This is the face that meets an aluminium pallet, on the side pushers and on the end stops of a welding fixture. On a pusher it stands on a flat slide level with the pallet's underside; on a stop it stands 21 mm lower. The pallet's side is flush there: a 20 mm board at the bottom, and a block 100 mm wide above it. Behind the face two upright ribs, 12.7 mm thick, back it at 42 mm to either side of its middle. A pusher presses with up to 630 N. The face gets hot and catches spatter, and we use 480 a year.

One plate for both places saves a second part. The end stop sets its height: 66 mm from a foot 21 mm below the pallet still reaches 25 mm up the block, above the 20 mm board.

The width is 108 mm. That covers both ribs and leaves almost 6 mm outside each for its weld.

The plate is 9.5 mm S235, since steel stands the heat and welds to the ribs. If the whole 630 N meets it midway between the ribs, the moment is 630 x 84 / 4 = 13.2 N m. The 32 mm of plate above the arch then sees 13,200 / 484 mm³ = 27 MPa.

The arch in the foot, 56 mm wide and 34 mm high, leaves two legs of 26 mm. On a pusher they bear on the bottom board, while the upper part bears on the block. The upper corners are rounded by 4 mm. It is a plain laser-cut profile, tumbled to take the burr off.

The part in CadQuery (millimetres):

```python
"""Jaw plate."""

import cadquery as cq

T10 = 9.53

JAW = (75, 66)
JAW_PLATE_W, JAW_ARCH = 108, (56, 34, 10)

width, height, corner = JAW_ARCH
arch = (
    cq.Workplane("XY")
    .box(width, 2 * height, T10, centered=(True, True, False))
    .edges("|Z")
    .fillet(corner)
)
plate = (
    cq.Workplane("XY")
    .box(JAW_PLATE_W, JAW[1], T10, centered=(True, False, False))
    .edges("|Z and >Y")
    .fillet(4)
    .cut(arch)
)

result = plate
```
